Stop a laser nozzle's tube from turning once its height is set. The tube screws into the head with an M22x1.5 thread, and your part locks it against the head's end face, which is Ø39 mm and flat.

At the highest setting 27 mm of the tube's thread are bare below that face; then come 4 mm without thread and a Ø24 mm shoulder. Setters lower the tube from there by up to 3 mm. The setter locks and frees the tube by hand, often with gloves on, several times a shift. Spatter flies up from the seam and must not clog the thread. The head shakes with the arm's motion, but there is no real load on the joint beyond its own clamping. One per robot, 300 robots a year.

A round nut on the tube's own thread locks it, with no tool and no other piece. What matters is its length. At the highest setting 27 mm of thread show. A ring of 27 mm covers them all there, but leaves 3 mm bare at the lowest. Those two turns face the seam, and the ring must run back over them when the tube is raised, so spatter can still clog it. I therefore make the ring 30 mm long, with its lowest 4 mm bored out to 22.5 mm. This plain skirt passes over the tube's unthreaded 22 mm neck, ends 1 mm short of the shoulder at the highest setting, and covers the last of the thread at the lowest. That 1 mm is two thirds of a turn, enough to free the ring.

Against the head the ring is 35 mm across, inside the 39 mm face. The wide contact gives the clamping friction a long lever against turning. Below it the outside steps down through a cone to 28 mm, then tapers to 26 mm; this is the sleeve that a gloved hand holds, and it keeps 2.3 mm of wall over the thread and 1.75 mm at the skirt's end.

It is turned from 6061 and tapped through in one holding. Anodising keeps the thread from seizing on an aluminium tube.

CAD program (build123d, mm):

```python
"""Lock ring. The head's end face is at z = -265, and the tube runs down from it toward -z."""

from typing import NamedTuple
from build123d import *

LEAD_IN = 0.5  # chamfer on bores, spigots and shaft ends


def spun(profile):
    """A profile of (diameter, z) revolved about z."""
    return Solid.revolve(Face(Wire.make_polygon([(d / 2, 0, z) for d, z in profile])), 360, Axis.Z)


def steps(start, *rounds):
    """The profile of a row of (diameter, end) steps along z."""
    levels = [start, *(z for _, z in rounds)]
    return [p for (d, z), before in zip(rounds, levels) for p in ((d, before), (d, z))]


def chamfered(profile, size=LEAD_IN):
    """A closed anticlockwise profile with its square outside corners broken."""
    out = []
    for a, b, c in zip([profile[-1], *profile], profile, [*profile[1:], profile[0]]):
        come, go = Vector((b[0] - a[0]) / 2, b[1] - a[1]), Vector((c[0] - b[0]) / 2, c[1] - b[1])
        if b[0] and come.normalized().cross(go.normalized()).Z > 0.999 and min(come.length, go.length) > 2.4 * size:
            out += [(b[0] + 2 * way.X * size, b[1] + way.Y * size) for way in (-come.normalized(), go.normalized())]
        else:
            out.append(b)
    return out


class Round(NamedTuple):
    """A turned body: its outside and its bore, both as (diameter, z) with z rising."""
    outside: list
    bore: list = ()
    edge: float = LEAD_IN

    def profile(self):
        return chamfered([*self.outside, *(self.bore or [(0, self.outside[0][1]), (0, self.outside[-1][1])])[::-1]], self.edge)

    def solid(self):
        return spun(self.profile())


def machine(*cuts):
    """Takes flats, seats and holes out of the part that is being built."""
    for cut in cuts:
        add(cut.solids(), mode=Mode.SUBTRACT, clean=False)


TUBE_THREAD = (22, 1.5, -243, -292)
HEAD_END = -265
TUBE_TRAVEL = 3  # by which the tube is lowered from its highest setting
RING_END = TUBE_THREAD[3] - TUBE_TRAVEL  # covers the thread at every setting
SKIRT = (22.5, 4)  # plain bore that passes over the tube's neck: diameter, length
LOCK_RING = Round([(26, RING_END), (28, -281), (28, -274), (35, -270), (35, HEAD_END)], steps(RING_END, (SKIRT[0], RING_END + SKIRT[1]), (TUBE_THREAD[0], HEAD_END)))
body = LOCK_RING
holes = ()

with BuildPart() as part:
    with BuildSketch(Plane.XZ):
        Polygon(*[(d / 2, z) for d, z in body.profile()], align=None)
    revolve(axis=Axis.Z)
    machine(*holes)

result = part.part
```
